The cylinder of a grab tine pushes on a cross pin, and a boss welded into each side of the tine holds one end of that pin. Sizes are from the tine's middle plane, along the pin.

- Pin: Ø40. Its head is Ø60 × 10, with a flat 25 mm from the axis; the head must not turn or stand out. The same boss serves both ends.
- Cylinder eye: it reaches 25.4 mm from the middle plane.
- Tine wall: a doubling plate from 27.1 to 43 and a side plate from 43 to 52.5, with edges at R49 and R55 round the pin. Both will be cut to suit the boss, and both must be joined to it.
- Load: 55 kN per boss at each closing, 68 kN when the tine is prised open.
- Pin holes are bored in line after welding. 1,200 bosses a year.

Two plates have to feed 68 kN into one pin end, so the boss passes through both and is welded at both faces. S355 bar welds well and turns quickly.

The neck is Ø70 and starts at 26 mm, 0.6 mm clear of the eye. Its inner end has a 6 mm bevel, which the seam to the doubling plate fills. Outside the side plate a Ø85 shoulder stops the boss at the right depth and leaves 12 mm of plate round it for a fillet weld.

Between the bore's 1 mm chamfers the pin bears from 27 to 57, so 68 kN over 40 × 30 mm is 57 MPa.

The outer end stands at 68. A recess Ø62 and 10 deep sinks the pin's head flush. One side of the recess is milled flat, 25.5 mm from the axis, so the head can turn only by its half millimetre of play and no separate keeper is needed.

CAD program (build123d, mm):

```python
"""Rod boss."""

from build123d import *

FLAT_PLAY = 0.5
PIN_D = 40
EAR_Y = 26
SIDE_T = 9.53
SIDE_Y = 43
BOSS_D, BOSS_NECK, BOSS_OUT, BOSS_RECESS, BOSS_RECESS_D = 85, 70, 68, 10, 62
BOSS_BEVEL = 6
SIDE_OUT = SIDE_Y + SIDE_T
ROD_FLAT = 25
DOWN = Vector(0, 0, -1)


def stepped(start, steps, edge=1.0, bore=False):
    """Half outline (r, z) of a stepped round or bore: (diameter, end) for each step, with a chamfer on every corner that stands out."""
    way, points = (-1 if bore else 1), []
    radii = [d / 2 for d, _ in steps]
    for k, (r, z0, z1) in enumerate(zip(radii, [start] + [z for _, z in steps], [z for _, z in steps])):
        low, high = (min(edge, way * (r - radii[n]) / 2) if 0 <= n < len(radii) else edge for n in (k - 1, k + 1))
        points += [(r - way * low, z0), (r, z0 + low)] if low > 0.2 and r else [(r, z0)]
        points += [(r, z1 - high), (r - way * high, z1)] if high > 0.2 and r else [(r, z1)]
    return points


def half_section(outside, bore=None):
    """The sketch that a turned piece is revolved from."""
    bore = bore or [(0, outside[0][1]), (0, outside[-1][1])]
    with BuildSketch(Plane.XZ) as sketch:
        with BuildLine():
            Polyline(*outside, *bore[::-1], close=True)
        make_face()
    return sketch.sketch


BOSS = stepped(EAR_Y, [(BOSS_NECK, SIDE_OUT), (BOSS_D, BOSS_OUT)]), stepped(EAR_Y, [(PIN_D, BOSS_OUT - BOSS_RECESS), (2 * ROD_FLAT - 2, BOSS_OUT)], bore=True)
BOSS[0][:2] = [(BOSS_NECK / 2 - BOSS_BEVEL, EAR_Y), (BOSS_NECK / 2, EAR_Y + BOSS_BEVEL)]


def boss_recess():
    """Sketch of the recess whose flat keeps the rod pin's head from turning."""
    with BuildSketch() as sketch:
        Circle(BOSS_RECESS_D / 2)
        split(bisect_by=Plane.XZ.offset(ROD_FLAT + FLAT_PLAY), keep=Keep.BOTTOM)
        fillet(sketch.vertices().group_by(Axis.Y)[0], 8)
    return sketch.sketch


with BuildPart() as part:
    revolve(half_section(*BOSS), Axis.Z)
    extrude(Pos(0, 0, BOSS_OUT) * boss_recess(), amount=BOSS_RECESS, dir=DOWN, mode=Mode.SUBTRACT)

result = part.part
```
